The front cover of a robot cabinet needs a top. A column, 200 mm long and 150 wide, rises through it and only moves up and down. The whole cover must pull off forwards with the column in place. Datum: the column's centre.

- Cover shell, 1.5 mm steel sheet: inside it is 437 mm wide, its front 238.5 mm ahead, with front corners of 98.5 mm radius. The top must finish flush with its edge.
- Rear deck: begins 227 mm behind. Its tongue, 165 mm wide, reaches forward to 107 mm behind the datum.
- Crossbar underneath: two M5 threads, 218 mm behind and 168 mm to each side.
- Bellows frame on top: 250 x 236 mm outside, 230 x 166 inside, with M4 screws at ±85 mm lengthwise and ±113 mm across, driven from above. Frame and cloth weigh about 1 kg.
- Oil mist; 200 a year.

Pulling the cover forwards past a standing column rules out a closed opening. The deck therefore has a slot 166 mm wide that runs out through its rear edge, and the rear deck's tongue fills what is left behind the column. The slot starts 108 mm ahead of the centre, which leaves 8 mm round the column at the front and sides. The bellows encloses that gap.

The load is about 1 kg, so 1.5 mm DC01 sheet is enough, laser-cut flat with no bends. Its outline matches the inside of the shell. It drops in flush, is welded round the edge, and is powder-coated together with the shell.

M4 would find only two turns of thread in this sheet, so the four bellows holes are 5.4 mm and take clinch nuts from below. The two crossbar screws pass through 6 mm holes, which leave 0.5 mm of play on each side for the welded cover.

CAD program (CadQuery, mm):

```python
"""Front deck. The column's centre is at x = -25, y = 0; the front is toward -x, and z = 0 is the underside."""

import cadquery as cq

CLINCH = {3: (4.2, 6.3, 1.5), 4: (5.4, 7.9, 2), 5: (6.4, 8.7, 2)}


def grid(us, vs):
    return [(u, v) for u in us for v in vs]


def pair(half, middle=0):
    return (middle - half, middle + half)


FRONT_X = -265
SEAM_X = 202
HALF_W = 220
NOSE_R = 100
SKIN = 1.5
DECK_SLOT = 166
DECK_SCREWS = grid([193], pair(168))
COLUMN_X = -25
COLUMN_L = 200
COLUMN_FRONT = COLUMN_X - COLUMN_L / 2
BELLOWS_FOOT_SCREWS = grid(pair(85, COLUMN_X), pair(113))


def plan(inset, rear_x):
    """The cabinet's outline from its round front to rear_x, as a plate."""
    x = FRONT_X + inset
    return (
        cq.Workplane("XY", origin=(x, 0, 0))
        .box(rear_x - x, 2 * (HALF_W - inset), SKIN, centered=(False, True, False))
        .edges("|Z and <X")
        .fillet(NOSE_R - inset)
    )


# the hood slides off past the column
slot = (
    cq.Workplane("XY", origin=(COLUMN_FRONT - 8, 0, 0))
    .box(2 * COLUMN_L, DECK_SLOT, SKIN, centered=(False, True, False))
    .edges("|Z")
    .fillet(10)
)

result = (
    plan(SKIN, SEAM_X - 0.5)
    .cut(slot)
    .faces(">Z")
    .workplane(origin=(0, 0, 0))
    .pushPoints(DECK_SCREWS)
    .hole(6)
    .pushPoints(BELLOWS_FOOT_SCREWS)
    .hole(CLINCH[4][0])
)
```
